We need a two-blade propeller for the rotors of a small drone that turn anticlockwise, seen from above: 6,000 a year.

It should give about 9 N at 7,250 rpm from a motor that delivers 0.12 N m steadily and 0.16 N m for a minute. The next rotor's axis is 350 mm away and its disc is equally large; keep at least 80 mm between tips.

The datum is the flat seat under the hub, a 12 mm collar. A 5 mm stem rises 17 mm from it, threaded over the last 11 mm. A 1 mm washer, 10 mm across, and a nut clamp the hub with about 500 N; friction alone drives it. Leave the nut at least 7 mm of stem. Outside the collar, nothing lies within 15 mm below the seat.

Students will break these on grass, and every replacement must match the last.

At 6,000 identical pieces a year, injection moulding is the clear process. Glass-filled nylon gives the blades stiffness.

The diameter is 254 mm, which leaves 96 mm between discs. The tips run at 96 m/s. From 72 to 116 mm radius the blade angle falls from 16° to 10°, which holds the pitch near 130 mm. The chord is widest at 72 mm radius, 28 mm, which is 27 mm seen from above. Thrust is to be measured.

Thickness falls from 3.9 mm at the root to 1.1 mm at the tip. The outer edges stay 0.9 mm thick so that the filled nylon can reach the tip. The mould parts along the middle of the blade's edges and 2 mm up the hub, and the hub drafts 1° each way from there.

The hub is 13 mm across, so it covers the collar, and 8 mm high. With the washer it leaves 8 mm of stem for the nut. The 5.1 mm bore centres it on the stem.

The model, in CadQuery:

```python
"""Propeller CCW."""

import math
import cadquery as cq

DRAFT = 1
PROP_HUB_D, PROP_HUB_H, PROP_BORE_D, PROP_PARTING = 13, 8, 5.1, 2
PROP_CAMBER = 0.004
BLADE = [(4, 4, -4, 0, 4, 2.4), (8, 4.2, -4.2, 0, 3.9, 2.2), (13, 5, -4.5, 10, 3.5, 1.6), (19, 5.5, -5, 21, 3.1, 1.2), (27, 7, -6.5, 26, 2.7, 1),
         (36, 9, -9.5, 25, 2.4, 0.9), (48, 11, -13, 21, 2.2, 0.9), (60, 12.5, -14, 18, 2, 0.9), (72, 13, -14, 16, 1.9, 0.9), (84, 13, -12.5, 14, 1.7, 0.9),
         (96, 12, -10.5, 12, 1.6, 0.9), (107, 10.5, -8.5, 11, 1.5, 0.9), (116, 9, -6.5, 10, 1.4, 0.9), (122, 7, -5, 9, 1.3, 0.9), (125, 5.5, -4, 8, 1.2, 0.9), (127, 3.5, -2.5, 8, 1.1, 0.9)]


def tan(angle):
    return math.tan(math.radians(angle))


def turned(profile):
    """A solid of revolution about z from its (radius, z) corners."""
    return cq.Workplane("XZ").polyline(profile).close().revolve(360, (0, 0), (0, 1))


def blade_base(row, y):
    """Height of the line midway up a blade's edges, which the mould parts on."""
    radius, lead, trail, angle = row[:4]
    return PROP_PARTING + y * tan(angle) - PROP_CAMBER * min(angle / 8, 1) * (y - lead) * (y - trail)


def blade_section(row):
    """An under-cambered aerofoil, thickest a third of the chord behind its leading edge."""
    radius, lead, trail, angle, thick, edge = row
    crown = [(0, 0), (0.1, 0.65), (0.3, 1), (0.5, 0.9), (0.75, 0.52), (1, 0)]
    spots = [(lead + (trail - lead) * s, rise) for s, rise in crown]
    upper = [cq.Vector(radius, y, blade_base(row, y) + edge / 2 + rise * (thick - edge)) for y, rise in spots]
    lower = [cq.Vector(radius, y, blade_base(row, y) - edge / 2) for y, rise in spots]
    steps = [s for s, rise in crown]
    return cq.Wire.assembleEdges([
        cq.Edge.makeSpline(upper, parameters=steps),
        cq.Edge.makeLine(upper[-1], lower[-1]),
        cq.Edge.makeSpline(lower, parameters=steps),
        cq.Edge.makeLine(lower[0], upper[0]),
    ])


def make_propeller_ccw():
    r = PROP_HUB_D / 2
    blade = cq.Workplane(obj=cq.Solid.makeLoft([blade_section(row) for row in BLADE]))
    hub = turned([(0, 0), (r - PROP_PARTING * tan(DRAFT), 0), (r, PROP_PARTING), (r - (PROP_HUB_H - PROP_PARTING) * tan(DRAFT), PROP_HUB_H), (0, PROP_HUB_H)])
    return (
        hub
        .union(blade)
        .union(blade.rotate((0, 0, 0), (0, 0, 1), 180))
        .faces(">Z").workplane(origin=(0, 0, 0))
        .hole(PROP_BORE_D)
    )


result = make_propeller_ccw()
```
